Design the upright wall beside a pallet robot's axle; one pattern serves front and rear, 80 a year. x is from the centreline, z from the ground, in mm.

It stands on a floor plate at z 39.9 and ends at z 261. The side covers lean in from x ±482 to ±478.

- Two 6.35 mm rails cross it at x ±85 to ±91.4, over its full height.
- Tubes 50.8 wide and 19.05 high lie flush in its top at x ±265.
- Drive plates, 12.7 thick, meet it at x ±296.3 to ±309, with tabs 60 high about z 125.
- A pivot housing enters at (0, 125): nose 60, two 8 mm dowels level on an 80 circle, four M8 between them at 45 degrees. It brings up to 8 kN.
- Cables need 130 x 50 about z 216. Chains pass within x ±70, below z 60.

Everything here locates from one flat profile, so I laser-cut it from 6.35 mm S355 and let the slots do the fixturing.

The rails cross it by half-laps: this wall is slotted from the floor to z 150, and the rails are slotted above. The tubes drop into notches in the top edge. The drive plates' tabs enter slots with only 0.25 mm of play, because they set the axle's position.

Two dowels take the pivot's load in shear: 8000 N over two 8 mm pins is 80 MPa. Their holes are reamed to 7.97 after welding, for a press fit. The nose hole is 60.6, so it does not fight the dowels.

Cables get a 140 x 60 window, and the chain a notch 152 wide up to z 68. Two 110 mm holes lighten the panels between pivot and drive plates. The top corners are rounded 8 mm.

The part in OpenSCAD (millimetres):

```openscad
// Inner crossmember, drawn flat: x is from the centreline, y is the height above the ground (the brief's z), and z is the thickness.

$fn = 96;
eps = 0.01;

SKIN = 3.04;
PLATE = 6.35;
THICK = 12.7;
IN_BORE = 0.03;
LOOSE = 0.6;      // play in laser-cut slots and bores
TAB_PLAY = 0.25;  // and in those that locate a piece for welding
SIDE = 485;
SKIRT = 35;
DECK = 265;
EDGE_R = 8;  // outside
DRAFT = 1;   // degrees that the side covers, and this wall's ends with them, lean in above the height SKIRT
LEAN = tan(DRAFT);
WALL = 4;
UNDERSIDE = 33.5;
FLOOR_TOP = UNDERSIDE + PLATE;
FRAME_TOP = DECK - WALL;
WHEEL_X = 400;
RAIL_X = 85;
LAP_Z = 150;
FRAME_SIDE = SIDE - SKIN;
STRINGER = [50.8, 19.05];
STRINGER_X = 265;
STRINGER_Z = FRAME_TOP - STRINGER[1];
// windows for cables and chain in each crossmember
WAY = [[140, 60], 12, [0, 216]];
CHAIN_WAY = [76, 68];
WHEEL_R = 125;
DOWEL = 8;
DOWEL_TIGHT = DOWEL - IN_BORE;
CHEEK_FACE = -91;
CHEEK_X = WHEEL_X + CHEEK_FACE - THICK;
CHEEK_TAB = 60;
PIVOT_NOSE = 60;
PIVOT_CIRCLE = 80;

function both(v) = [-v, v];

function circle_of(d, count, start = 0, at = [0, 0]) =
    [for (k = [0 : count - 1])
        let (a = start + 360 * k / count)
        at + d / 2 * [cos(a), sin(a)]];

// Half the frame's width at a height, inside the side covers.
function frame_side(z) = FRAME_SIDE - (z - SKIRT) * LEAN;

PIVOT_SCREWS = circle_of(PIVOT_CIRCLE, 4, 45, [0, WHEEL_R]);
PIVOT_DOWELS = circle_of(PIVOT_CIRCLE, 2, 0, [0, WHEEL_R]);

module holes(d, points) {
    for (p = points)
        translate(p) circle(d = d);
}

module window(size, r, at) {
    translate(at)
        offset(r = r)
            square(size - 2 * [r, r], center = true);
}

// A rectangle between two values on each axis.
module strip(x, y) {
    translate([x[0], y[0]])
        square([x[1] - x[0], y[1] - y[0]]);
}

// The wall's outline, with its top corners rounded and its foot cut square at the floor.
module outline() {
    difference() {
        offset(r = EDGE_R) offset(delta = -EDGE_R)
            polygon([
                [-frame_side(0), 0],
                [frame_side(0), 0],
                [frame_side(FRAME_TOP), FRAME_TOP],
                [-frame_side(FRAME_TOP), FRAME_TOP]
            ]);
        strip(both(SIDE), [-eps, FLOOR_TOP]);
    }
}

module crossmember() {
    difference() {
        outline();
        for (x = both(STRINGER_X))
            translate([x, 0])
                strip(both((STRINGER[0] + LOOSE) / 2), [STRINGER_Z, FRAME_TOP + eps]);
        window(WAY[0], WAY[1], WAY[2]);
        window(2 * CHAIN_WAY, 8, [0, 0]);
        holes(PIVOT_NOSE + LOOSE, [[0, WHEEL_R]]);
        holes(DOWEL_TIGHT, PIVOT_DOWELS);  // they locate the pivot housing and take the axle's load in shear
        holes(8, PIVOT_SCREWS);
        for (x = both(CHEEK_X + THICK / 2))
            translate([x, WHEEL_R])
                square([THICK + TAB_PLAY, CHEEK_TAB + TAB_PLAY], center = true);
    }
}

module inner_crossmember() {
    linear_extrude(height = PLATE)
        difference() {
            crossmember();
            for (x = both(RAIL_X + PLATE / 2))
                translate([x, 0])
                    strip(both((PLATE + LOOSE) / 2), [FLOOR_TOP - eps, LAP_Z]);
            holes(110, [for (x = both(195)) [x, 140]]);
        }
}

inner_crossmember();
```
